We need the panel that closes the cable opening at the rear of a robot's cast base and carries its connections. One per robot, 300 a year.

The datum is the opening's centre. The opening is 202 × 140 with corners of 10 mm radius, and has a 10 mm strip of foam bent round it, inside the screws, that the panel must squeeze. The base has four M6 threads on 218 × 158, and there is room for 240 × 180.

The panel takes:
- two heavy-duty connectors, each with a 35 × 82 cut-out, M4 screws on 32 × 103 and latch levers 57 wide, which are worked by hand;
- an M20 air union with a 24 mm nut behind;
- inside, a circuit board of 64 × 100 on four pressed-in standoffs of 4.2 mm, on 56 × 92;
- an M6 earth screw, put in from inside, with bare metal under it.

The hall is dusty. The panel is taken off to change the board's battery.

This is a flat closing plate with many holes, so I laser-cut it from 4 mm S235 and powder coat it, with the earth seat masked. At 236 × 176 it covers the foam and its four screws.

The connectors set the layout. They stand side by side, 80 apart, which leaves 80 − 57 = 23 mm between the latch levers for a finger. Both sit toward one side, at x = −4 and 76. That frees the other side for the board, centred at x = −65, with about 11 mm between its edge and the nearer cut-out. The air union goes above the board, at (−72, 53), where its nut clears the board's edge by 4 mm.

The earth screw lies midway between the connectors, at x = 36. Connector and earth screws are threaded straight into the plate: 4 mm gives an M4 more than five turns and an M6 four, so no loose nuts are needed behind it.

The part in build123d (millimetres):

```python
"""Base panel."""

from collections import namedtuple
from build123d import *

STOCK = 4  # on the machined faces of castings
PANEL_THICK = 4
BASE_PANEL = (236, 176)
SOCKET_SPOTS, AIR_INLET_SPOT = [(76, -15), (-4, -15)], (-72, 53)
PANEL_EARTH_SPOT = (36, -52)
SOCKET_CUT, SOCKET_SCREWS = (35, 82), (32, 103)  # heavy-duty connector, size 16 B
BOARD_SCREWS = (56, 92)
BOARD_SPOT = (-65, -15)
PIPE_PORT = 9.73
PORT_DRILL = 8.8
PORT_TAPPED = 11
PITCHES = {3: 0.5, 4: 0.7, 5: 0.8, 6: 1, 8: 1.25, PIPE_PORT: 0.907, 10: 1.5, 12: 1.75, 16: 2, 24: 3}
CLEAR = {3: 3.4, 4: 4.5, 5: 5.5, 6: 6.6, 8: 9, 10: 11, 12: 13.5, 16: 17.5, 24: 25}
FLIP = Rot(180, 0, 0)
UP, DOWN = (Align.CENTER, Align.CENTER, Align.MIN), (Align.CENTER, Align.CENTER, Align.MAX)
Holes = namedtuple("Holes", "name places d depth kind head sink", defaults=("through", 0, 0))  # through, tap, tap through, tap port, ream, ream blind, ream through
Bore = namedtuple("Bore", "name place d depth cored lead", defaults=(0, 0))
Facing = namedtuple("Facing", "name place d cored stock spigot", defaults=(0, STOCK, 0))
Flat = namedtuple("Flat", "name place long wide stock", defaults=(STOCK,))
Pocket = namedtuple("Pocket", "name place long wide depth")  # round-ended
Groove = namedtuple("Groove", "name place d wide depth")  # in a face; d is its outside
BackFace = namedtuple("BackFace", "name place d depth wide")  # a disc cutter's bite behind a flange; x points away from the work


def up(z):
    return Pos(0, 0, z)


def spots(place, points):
    return [place * Pos(*p) for p in points]


def corners(place, long, wide):
    return spots(place, [(x * long / 2, y * wide / 2) for x, y in ((-1, -1), (1, -1), (1, 1), (-1, 1))])


def tap_drill_depth(holes):
    return holes.depth + 3 * PITCHES[holes.d]


def outline(points, plane=Plane.XY):
    """A polygon of (u, v) or (u, v, corner radius)."""
    with BuildSketch(mode=Mode.PRIVATE) as sketch:
        flat = [p[:2] for p in points]
        area = sum(a[0] * b[1] - a[1] * b[0] for a, b in zip(flat, flat[1:] + flat[:1]))
        Polygon(*(flat if area > 0 else flat[::-1]), align=None)
        for u, v, radius in (p for p in points if len(p) > 2 and p[2]):
            fillet(sketch.vertices().sort_by_distance((u, v, 0))[0], radius)
    return plane * sketch.sketch


def spin(points, place=Location(), mode=Mode.ADD):
    """Revolves an outline of (r, z) about the z of a place."""
    revolve(place * outline(points, Plane.XZ), Axis(place), mode=mode)


def barrel(d, start, end, places=(Location(),), mode=Mode.ADD):
    with Locations(*[p * up(min(start, end)) for p in places]):
        Cylinder(d / 2, abs(end - start), align=UP, mode=mode)


def machine(features):
    """Cuts the features into the piece that is being built."""
    for f in features:
        if isinstance(f, Facing):
            inner = f.spigot / 2
            spin([(inner, 0), (f.d / 2, 0), (f.d / 2, f.stock + 1), (inner, f.stock + 1)], f.place, Mode.SUBTRACT)
        elif isinstance(f, Flat):
            with Locations(f.place):
                Box(f.long, f.wide, f.stock + 1, align=UP, mode=Mode.SUBTRACT)
        elif isinstance(f, Bore):
            r = f.d / 2
            mouth = [(r, -f.lead), (r + f.lead, 0)] if f.lead else [(r, 0)]
            spin([(0, 0), (0, -f.depth), (r, -f.depth), *mouth], f.place, Mode.SUBTRACT)
        elif isinstance(f, Groove):
            r = f.d / 2
            spin([(r - f.wide, 0), (r - f.wide, -f.depth), (r, -f.depth), (r, 0)], f.place, Mode.SUBTRACT)
        elif isinstance(f, Pocket):
            with BuildSketch(mode=Mode.PRIVATE) as slot:
                SlotOverall(f.long, f.wide)
            extrude(f.place * slot.sketch, -f.depth, mode=Mode.SUBTRACT)
        elif isinstance(f, BackFace):
            barrel(f.d, -f.depth, -f.depth - f.wide, [f.place], Mode.SUBTRACT)
        elif f.kind == "tap port":
            barrel(f.d, 0, -PORT_TAPPED, f.places, Mode.SUBTRACT)
            barrel(PORT_DRILL, 0, -f.depth, f.places, Mode.SUBTRACT)
        else:
            barrel(f.d, 0, -f.depth, f.places, Mode.SUBTRACT)
            if f.kind == "tap":
                barrel(f.d - PITCHES[f.d], 0, -tap_drill_depth(f), f.places, Mode.SUBTRACT)
            if f.kind == "ream":
                barrel(f.d - 0.2, 0, -f.depth - 1, f.places, Mode.SUBTRACT)
            if f.kind == "ream blind":
                with Locations(*[p * up(-f.depth) for p in f.places]):
                    Cone(0, f.d / 2, 0.3 * f.d, align=DOWN, mode=Mode.SUBTRACT)
            if f.sink:
                barrel(f.head, 0, -f.sink, f.places, Mode.SUBTRACT)
            elif f.head:
                with Locations(*f.places):
                    Cone(0, f.head / 2, f.head / 2, align=DOWN, mode=Mode.SUBTRACT)


BASE_PANEL_SCREWS = (BASE_PANEL[0] - 18, BASE_PANEL[1] - 18)
PANEL_EARTH = Holes("earth screw", [Pos(*PANEL_EARTH_SPOT) * FLIP], 6, PANEL_THICK, "tap through")  # its seat is masked
BASE_SOCKET_HOLES = Holes("socket screws", [p for s in spots(up(PANEL_THICK), SOCKET_SPOTS) for p in corners(s, *SOCKET_SCREWS)], 4, PANEL_THICK, "tap through")
STANDOFF_HOLES = Holes("standoffs", corners(Pos(*BOARD_SPOT, PANEL_THICK), *BOARD_SCREWS), 4.2, PANEL_THICK)
size = BASE_PANEL
screws = BASE_PANEL_SCREWS
sockets = SOCKET_SPOTS
cut = SOCKET_CUT
rounds = [(AIR_INLET_SPOT, 20.5)]
features = [BASE_SOCKET_HOLES, STANDOFF_HOLES, PANEL_EARTH]

with BuildPart() as part:
    with BuildSketch():
        RectangleRounded(*size, 4)
        with GridLocations(*screws, 2, 2):
            Circle(CLEAR[6] / 2, mode=Mode.SUBTRACT)
        with Locations(*sockets):
            RectangleRounded(*cut, 2, mode=Mode.SUBTRACT)
        for spot, d in rounds:
            with Locations(spot):
                Circle(d / 2, mode=Mode.SUBTRACT)
    extrude(amount=PANEL_THICK)
    machine(features)

result = part.part
```
